Two folding blades have to be carried on a drone motor's hub, which is 28 mm across with a 10 mm pilot and two M3 threads 10 mm either side of the shaft. Design the lower half of the carrier; a flat 3 mm plate of the same outline closes it from above. The blades turn on 6 mm shoulder screws, 22 mm either side of the shaft, at right angles to the line of the threads. Each root is 6 mm thick and 11 mm in radius, runs on outward with straight sides 22 mm apart to 14 mm from its pivot, lies between two 0.5 mm washers 16 mm across, and swings 92 degrees each way. At 6,400 rpm a blade pulls outward with 1.7 kN and lifts 40 N, centred about 187 mm from the shaft. Spray mist reaches everything. Yearly need: 1,200.

The yoke needs a seat for each root and a block that holds the upper plate at the right height. It is milled from 7075 bar in two set-ups and anodised.

The block is 10 mm high. That leaves 7 mm above the 3 mm ears, exactly a root and two washers, so the pivot nut sets the friction. The block is 21 mm wide and leaves 0.5 mm beside the root's round end. At 92 degrees the root's straight side leans toward the block's corner and clears it by just 0.09 mm. The usual milling tolerance of ±0.2 mm on the block's width can move each side by 0.1 mm, so as drawn the full swing is not assured. The block must be narrowed to 20 mm, which leaves 0.58 mm at the corner.

The ears end in an 8 mm radius, the size of the washers. Half the pull is 850 N. Lift adds 40 N x 165 mm / 10 mm = 660 N to the lower ear. Beside the pivot hole that makes 1,510 / (10 x 3) = 50 MPa, far below the alloy's yield, which leaves room for fatigue.

A 10 mm centre hole fits the pilot and keeps the rotor centred.

The part in CadQuery (millimetres):

```python
"""Blade yoke."""

from math import acos, cos, degrees, radians, sin
import cadquery as cq

M3_CLEAR = 3.4


def polar(r, angle):
    return r * cos(radians(angle)), r * sin(radians(angle))


HUB_R = 14
PILOT_D = 10
HUB_SPOTS = [(0, 10), (0, -10)]
PIVOT_R = 22
PIVOT_D = 6
ROOT_T = 6
WASHER_T = 0.5
YOKE_T = 3
YOKE_END_R = 8
YOKE_BLOCK = 21
YOKE_H = YOKE_T + ROOT_T + 2 * WASHER_T


def yoke_outline():
    lean = degrees(acos((HUB_R - YOKE_END_R) / PIVOT_R))
    (ax, ay), (bx, by) = polar(HUB_R, lean), polar(YOKE_END_R, lean)
    return (
        cq.Workplane("XY")
        .moveTo(-ax, ay)
        .threePointArc((0, HUB_R), (ax, ay))
        .lineTo(PIVOT_R + bx, by)
        .threePointArc((PIVOT_R + YOKE_END_R, 0), (PIVOT_R + bx, -by))
        .lineTo(ax, -ay)
        .threePointArc((0, -HUB_R), (-ax, -ay))
        .lineTo(-PIVOT_R - bx, -by)
        .threePointArc((-PIVOT_R - YOKE_END_R, 0), (-PIVOT_R - bx, by))
        .close()
        .pushPoints([(PIVOT_R, 0), (-PIVOT_R, 0)])
        .circle(PIVOT_D / 2)
        .pushPoints(HUB_SPOTS)
        .circle(M3_CLEAR / 2)
        .pushPoints([(0, 0)])
        .circle(PILOT_D / 2)
    )


ends = (
    cq.Workplane("XY")
    .workplane(offset=YOKE_T)
    .pushPoints([(k * (YOKE_BLOCK / 2 + PIVOT_R), 0) for k in (1, -1)])
    .rect(2 * PIVOT_R, 3 * HUB_R)
    .extrude(YOKE_H)
)

result = yoke_outline().extrude(YOKE_H).cut(ends)
```
